Carries the power electronics of a small electric aircraft in its rear bay. Datum: centreline x, station s behind the nose tip, height z from the chord plane.

- Rests on two floor rails at x ±9, 1.8 mm thick, tops at z −16.6. Tabs 8 mm long rise 1.3 mm from them at s 300 and 380. The tray is glued to the rails.
- Two stacked boards, 43 × 44 and 38 × 54 mm, share a 30.5 mm square M3 pattern centred on s 340.
- A speed controller, 52 × 25 × 10 mm, goes just ahead of an 8 mm spar that crosses at s 304, z 1.
- Five motor sockets, each 14 × 5 × 15 mm, and a 10 × 20 mm capacitor.
- The battery socket, 16 × 8 mm, spans s 256 to 272 at x 0, z 15. Its plug is pulled forward by hand.
- Enters through an opening 88 × 47 mm, centred on z 7.5.
- The controllers run warm. 100 a year.

The tray must hold loose electronics in a narrow bay and take the pull on the battery plug. I print it flat in PETG, which stays stiff near warm boards where PLA would soften.

The floor is 1.6 mm thick, so its top lies at z −15, and slots over the rails' tabs fix its place. It is 72 mm across at its widest and passes the 88 mm opening. Four 8 mm bosses, 4.5 mm high, take threaded inserts for the stack.

The speed controller stands on edge against two low backs, since lying flat it would take 25 mm of the bay's length instead of 10. Two 2 mm walls at x ±33 carry a lift socket on each face; a third wall holds the pusher's.

The battery socket sits in a frame whose lower opening has a 45° roof, so it prints without support. Two braces reach 15 mm aft of the frame at the foot and carry the plug's pull into the floor. The frame has no stop ahead of the socket and the tabs don't hold the tray down, so the socket is glued into the frame and the tray to its rails.

The model, in build123d:

```python
"""Board tray."""

from build123d import *

SKIN = 0.9
FIT = 0.3  # slots over the rails' tabs; also the chamfer of the insert holes
GLUE = 0.1
LEAD_IN = 0.5  # chamfer at the mouth of a bore
TUBE_8 = (8, 6)
REAR_SPAR_Z = 1
TRAY_T = 1.6
TAB_L = 8
BOARD_TABS = (300, 380)
BOARD_TRAY_W, BOARD_TRAY_Z, BOARD_TRAY_FROM, BOARD_TRAY_TO, BOARD_RAIL_X = 56, -15, 265, 391, 9
STACK_S = 340
STACK_HOLES = 30.5
STACK_BOSS = 4.5
ESC_L = 52
ESC_H = 10
ESC_S = 298
XT60_W, XT60_H, XT60_L, XT60_S, XT60_Z = 16, 8, 16, 256, 15
BRACE_L = 22
BULLET_SLEEVE = 5
BULLET_SOCKET = 14
FENCE_T, LIFT_FENCE, PUSHER_FENCE = 2, (33, 333, -7.5), (-22, 371, 4)  # walls on the board tray that carry the motors' sockets: x, station, height of the socket
INSERT_D = 4
ADD = Mode.ADD
CUT = Mode.SUBTRACT
ON_BASE = (Align.CENTER, Align.CENTER, Align.MIN)
SIDES = (1, -1)


def point(x, s, z=0):
    return Vector(x, -s, z)


def aft(s0, s1):
    """The range of y between two stations."""
    return -s1, -s0


def about(middle, size):
    return middle - size / 2, middle + size / 2


def square(pitch):
    return [(a * pitch / 2, b * pitch / 2) for a in SIDES for b in SIDES]


def plan(z=0):
    """Sketches in (x, s); they extrude downward."""
    return Plane((0, 0, z), x_dir=(1, 0, 0), z_dir=(0, 0, -1))


def across(s):
    """Sketches in (x, z); they extrude aft."""
    return Plane.XZ.offset(s)


QUAD_Z = BOARD_TRAY_Z + STACK_BOSS


def block(x, y, z, mode=ADD, frame=Location()):
    """A box between the given ranges."""
    with Locations(frame * Pos(sum(x) / 2, sum(y) / 2, sum(z) / 2)):
        Box(abs(x[1] - x[0]), abs(y[1] - y[0]), abs(z[1] - z[0]), mode=mode)


def boss(a, b, d, mode=ADD, frame=Location()):
    """A cylinder from a to b."""
    way = Vector(b) - Vector(a)
    with Locations(frame * Plane(Vector(a), z_dir=way).location):
        Cylinder(d / 2, way.length, align=ON_BASE, mode=mode)


def bore(a, b, d, frame=Location()):
    boss(a, b, d, CUT, frame)


def lead_in(at, way, d, frame=Location(), size=LEAD_IN):
    """A chamfer at the mouth of a bore that runs from at along way."""
    with Locations(frame * Plane(Vector(at), z_dir=way).location):
        Cone(d / 2 + size, d / 2 - size, 2 * size, align=ON_BASE, mode=CUT)


def insert_hole(mouth, end):
    bore(mouth, end, INSERT_D)
    lead_in(mouth, Vector(end) - Vector(mouth), INSERT_D, size=FIT)


def shape(corners, radius=0):
    """A sketch of a polygon, its corners rounded."""
    turn = sum(a[0] * b[1] - a[1] * b[0] for a, b in zip(corners, [*corners[1:], corners[0]]))
    with BuildSketch() as outline:
        Polygon(*(corners if turn > 0 else corners[::-1]), align=None)
        if radius:
            fillet(outline.vertices(), radius)
    return outline.sketch


def prism(sketch, plane, amount, mode=ADD, both=False):
    """Extrudes a sketch from a plane."""
    extrude(sketch.moved(plane.location), amount=amount, dir=plane.z_dir, both=both, mode=mode)


def flipped(corners, side):
    return [(side * a, b) for a, b in corners]


def tab_slots(x, top, tabs):
    for side in SIDES:
        for s in tabs:
            block(about(side * x, 2 * SKIN + FIT), about(-s, TAB_L + FIT), (top - TRAY_T, top), CUT)


seat = XT60_Z - XT60_H / 2
with BuildPart() as tray:
    neck, half, wing_x = BOARD_RAIL_X + 4, BOARD_TRAY_W / 2, LIFT_FENCE[0] + 3
    edge = [(neck, BOARD_TRAY_FROM), (half, ESC_S - ESC_H - 2), (half, ESC_S + 10), (wing_x, LIFT_FENCE[1] - 10), (wing_x, LIFT_FENCE[1] + 10), (half, PUSHER_FENCE[1] - 12), (half, PUSHER_FENCE[1] + 9), (neck, BOARD_TRAY_TO)]
    prism(shape(edge + flipped(edge[::-1], -1), 3), plan(BOARD_TRAY_Z), TRAY_T)
    with Locations(point(0, STACK_S, BOARD_TRAY_Z)):
        with GridLocations(STACK_HOLES, STACK_HOLES, 2, 2):
            Cylinder(INSERT_D, STACK_BOSS, align=ON_BASE)
        Hole(12)
    for x, y in square(STACK_HOLES):
        insert_hole(point(x, STACK_S + y, QUAD_Z), point(x, STACK_S + y, BOARD_TRAY_Z - TRAY_T))
    for x, s, z in (LIFT_FENCE, (-LIFT_FENCE[0], *LIFT_FENCE[1:]), PUSHER_FENCE):
        block(about(x, FENCE_T), about(-s, BULLET_SOCKET), (BOARD_TRAY_Z, z + BULLET_SLEEVE))
    for side in SIDES:  # backs for the pusher's speed controller, under the rear spar
        block((side * neck, side * ESC_L / 2), aft(ESC_S, ESC_S + TRAY_T), (BOARD_TRAY_Z, REAR_SPAR_Z - TUBE_8[0] / 2))
    tab_slots(BOARD_RAIL_X, BOARD_TRAY_Z, BOARD_TABS)
    with BuildSketch(across(BOARD_TRAY_FROM)):
        wide = XT60_W / 2 + GLUE
        add(shape([(-wide - TRAY_T, BOARD_TRAY_Z), (wide + TRAY_T, BOARD_TRAY_Z), (wide + TRAY_T, XT60_Z + 3), (-wide - TRAY_T, XT60_Z + 3)]))
        add(shape([(-wide, BOARD_TRAY_Z), (wide, BOARD_TRAY_Z), (wide, seat - 2 - wide), (0, seat - 2), (-wide, seat - 2 - wide)]), mode=CUT)
        with Locations((0, XT60_Z)):
            Rectangle(2 * wide, XT60_H, mode=CUT)
    extrude(amount=XT60_S + XT60_L - BOARD_TRAY_FROM)
    for side in SIDES:  # braces take the pull on the plug
        brace = [(-BOARD_TRAY_FROM, BOARD_TRAY_Z), (-BOARD_TRAY_FROM - BRACE_L, BOARD_TRAY_Z), (-XT60_S - XT60_L, XT60_Z + 3), (-BOARD_TRAY_FROM, XT60_Z + 3)]
        prism(shape(brace), Plane.YZ.offset(side * wide), side * TRAY_T)

result = tray.part
```
